Grippers bolt to this part, the last turning piece of a 5 kg robot arm, so its face must follow ISO 9409-1-31.5-4-M5: a 40 mm h8 boss, four M5 on a 31.5 mm circle and a 5 mm H7 pin hole on the same circle. Behind it the reducer's Ø36 output face lies 13 mm back from the tool face, with six M3 threads on a 20 mm circle, a 3 mm dowel 14.5 mm from the axis and, in its middle, an M4 grease outlet that a set screw closes. A lip seal rubs on the 40 mm diameter between 9 and 13 mm behind the face; the tool pulls with 150 N, the drive peaks at 18 N m, oil mist is present, and 1,500 a year are needed.

The seal's track must stay smooth and free of rust, and customers change tools often, so threads and pin hole should wear well. That points to stainless steel. Grade 303 cuts easily, and the whole body is turned.

Seal track, centre recess and rear pilot are turned in one chucking, so the tool runs true to the reducer. A 2 mm deep skirt at the back fits over the Ø36 output and centres the flange. The dowel sets its angle.

Six M3 screws sit in counterbores 7 mm deep, which leaves 6 mm under their heads. At about 3.5 kN each, friction holds 6 × 3,500 × 0.15 × 0.010 = 31.5 N m against the drive's 18.

The M5 threads are 8 mm deep and stay blind, so nothing leaks through them. The centre recess runs right through, so that a key reaches the grease outlet's set screw. It is Ø12, which is not the standard's size. It can hardly grow, as only 1 mm of metal stands between it and the counterbores, so tools centre on the boss.

CAD program (build123d, mm):

```python
"""Tool flange. z = 0 is the wrist's centre, 80 mm behind the tool face, which looks to +z."""

import math
from typing import NamedTuple
from build123d import *

FLANGE_REACH = 80
LEAD = 0.5  # lead-in chamfer of bores and spigots
BREAK = 0.3  # all cut edges that a hand meets are broken so far
THREAD_PITCH = {3: 0.5, 4: 0.7, 5: 0.8, 6: 1, 8: 1.25, 10: 1.5, 12: 1}
CLEARANCE = {3: 3.4, 4: 4.5, 5: 5.5, 6: 6.6, 8: 9}
DOWEL = {3: 8, 4: 10}  # diameter and length; half of it is pressed into this flange


class Reducer(NamedTuple):
    """A strain wave unit. z = 0 under its flange; the input side is +z."""
    flange: float
    thick: float
    body: float
    output: float
    length: float  # from the flange's seat to the output face
    cup: float
    mouth: float
    screws: tuple  # count, thread, circle, first angle
    output_screws: tuple
    thread_depth: float
    dowel: tuple  # diameter, radius and angle of the pin that clocks the output
    hub: tuple  # both ends of the wave generator's hub, from the input face


TWIST_17 = Reducer(60, 5, 49, 36, 18, 43, 44, (6, 3, 54, 0), (6, 3, 20, 30), 7, (3, 14.5, 180), (-5.7, 2))  # flat cup, with a crossed roller bearing behind it
KEY_DEPTH = {2: 1.2, 5: 3}
TWIST_SEAT = 49
TOOL_BOSS, TOOL_CIRCLE, TOOL_RECESS = 40, 31.5, 12
DOWN = Rot(180, 0, 0)


def polar(r, angle):
    return r * math.cos(math.radians(angle)), r * math.sin(math.radians(angle))


def circle_of(count, diameter, first=0):
    return [polar(diameter / 2, first + 360 * k / count) for k in range(count)]


def spots(frame, points, z=0):
    """A place at each (x, y) of a frame, at height z."""
    return [frame * Pos(x, y, z) for x, y in points]


def rounded_polygon(points, plane=Plane.XY):
    """A face through (x, y) corners; a third number rounds that corner."""
    flat = [p[:2] for p in points]
    if sum(a[0] * b[1] - a[1] * b[0] for a, b in zip(flat, flat[1:] + flat[:1])) < 0:
        flat.reverse()
    with BuildSketch() as outline:
        Polygon(*flat, align=None)
        for x, y, radius in (p for p in points if len(p) == 3):
            fillet(outline.vertices().sort_by_distance((x, y, 0))[0], radius)
    return plane * outline.sketch.face()


def turned(profile):
    """A body of revolution about z, from (radius, z) corners."""
    with BuildPart() as body:
        revolve(rounded_polygon(profile, Plane.XZ), Axis.Z)
    return body.part


def chamfered(profile, size=0.3):
    """The same anticlockwise profile with its square outer corners broken."""
    out = []
    for before, (r, z), after in zip(profile[-1:] + profile, profile, profile[1:] + profile[:1]):
        back, on = Vector(before) - Vector(r, z), Vector(after) - Vector(r, z)
        if r and abs(back.dot(on)) < 1e-6 and back.cross(on).Z < 0 and min(back.length, on.length) > 2.5 * size:
            out += [(r + size * way.X, z + size * way.Y) for way in (back.normalized(), on.normalized())]
        else:
            out.append((r, z))
    return out


class Holes(NamedTuple):
    """Like holes. Each place has its z out of the face."""
    name: str
    kind: str  # drill, tap, ream, mill (flat floor), bore (flat floor, H7, with a lead-in) or sink (a broken mouth)
    places: list
    d: float
    depth: float
    through: bool = False
    above: float = 0  # metal that stands over the mouth
    cored: float = 0  # the hole that the blank has
    island: float = 0  # what stays standing in its middle
    point: float = 140  # the drill's point angle
    in_line: bool = False  # bored from the far side, in one set-up with the seat opposite
    chip_room: float = 2.5  # pitches that a blind hole is drilled past the tap's tip

    @property
    def drill(self):
        return {"tap": round(self.d - THREAD_PITCH.get(self.d, 0) + 0.01, 1), "ream": self.d - 0.2}.get(self.kind, self.d)

    @property
    def drilled(self):
        """Depth of the drill's full diameter."""
        return self.depth + (0 if self.through else {"tap": self.chip_room * THREAD_PITCH.get(self.d, 0), "ream": 0.8}.get(self.kind, 0))


def cut_holes(table):
    """Takes the holes of a table out of the part that is being built."""
    for holes in table:
        r, core = holes.d / 2, holes.drill / 2
        lead = LEAD if holes.kind in ("bore", "ream") else 0
        profile = [(0, holes.above + 0.01), (r + lead, holes.above + 0.01), *([(r + lead, 0), (r, -lead)] if lead else []), (r, -holes.depth)]
        if holes.kind == "sink":
            profile = [(0, holes.depth), (r + 2 * BREAK, holes.depth), (r - BREAK / 4, -1.25 * holes.depth), (0, -1.25 * holes.depth)]
        elif holes.through or holes.kind in ("mill", "bore"):
            profile.append((0, -holes.depth))
        else:
            profile += [(core, -holes.depth), (core, -holes.drilled)] * (core < r) + [(0, -holes.drilled - core / math.tan(math.radians(holes.point / 2)))]
        tool = turned([(max(x, holes.island / 2), z) for x, z in profile])
        add([place * tool for place in holes.places], mode=Mode.SUBTRACT)


def pattern(screws):
    count, _, circle, first = screws
    return circle_of(count, circle, first)


def dowel_place(unit, face):
    return face * Pos(*polar(*unit.dowel[1:]))


def dowel_hole(d, place):
    return Holes("dowel hole", "ream", [place], d, DOWEL[d] / 2)


def sink(name, places, d, point=90):
    return Holes(f"mouths of the {name}", "sink", places, d, BREAK / math.tan(math.radians(point / 2)), point=point)


def bolt_holes(screws, z, depth):
    return Holes("screw holes", "drill", spots(Pos(0, 0, z), pattern(screws)), CLEARANCE[screws[1]], depth, True)


TWIST_OUTPUT = TWIST_SEAT + TWIST_17.length
TOOL_FACE, TOOL_SCREW_SEAT = Pos(0, 0, FLANGE_REACH), TWIST_OUTPUT + 6
TOOL_FLANGE = [(TWIST_17.output / 2, TWIST_OUTPUT - 2), (TOOL_BOSS / 2, TWIST_OUTPUT - 2), (TOOL_BOSS / 2, FLANGE_REACH), (TOOL_RECESS / 2, FLANGE_REACH), (TOOL_RECESS / 2, TWIST_OUTPUT), (TWIST_17.output / 2, TWIST_OUTPUT)]
TOOL_FLANGE_HOLES = [
    Holes("counterbores", "mill", spots(TOOL_FACE, pattern(TWIST_17.output_screws)), 6, FLANGE_REACH - TOOL_SCREW_SEAT),
    bolt_holes(TWIST_17.output_screws, TOOL_SCREW_SEAT, TOOL_SCREW_SEAT - TWIST_OUTPUT),
    Holes("tool screws", "tap", spots(TOOL_FACE, circle_of(4, TOOL_CIRCLE, 45)), 5, 8),
    Holes("pin hole", "ream", spots(TOOL_FACE, [(TOOL_CIRCLE / 2, 0)]), 5, 7),
    dowel_hole(3, dowel_place(TWIST_17, Pos(0, 0, TWIST_OUTPUT) * DOWN)),
]
TOOL_FLANGE_HOLES += [sink(holes.name, holes.places, holes.d) for holes in TOOL_FLANGE_HOLES if holes.name in ("counterbores", "tool screws")]
profile = TOOL_FLANGE
holes = TOOL_FLANGE_HOLES
keyseats = ()
grooves = ()

with BuildPart() as piece:
    revolve(rounded_polygon(chamfered(profile), Plane.XZ), Axis.Z)
    for r, start, end in grooves:
        add(turned([(r, start), (2 * r, start), (2 * r, end), (r, end)]), mode=Mode.SUBTRACT)
    cut_holes(holes)
    for d, width, start, end in keyseats:
        with BuildSketch(Plane.YZ.offset(d / 2 - KEY_DEPTH[width])):
            with Locations((0, (start + end) / 2)):
                SlotOverall(abs(end - start), width, rotation=90)
        extrude(amount=width, mode=Mode.SUBTRACT)

result = piece.part
```
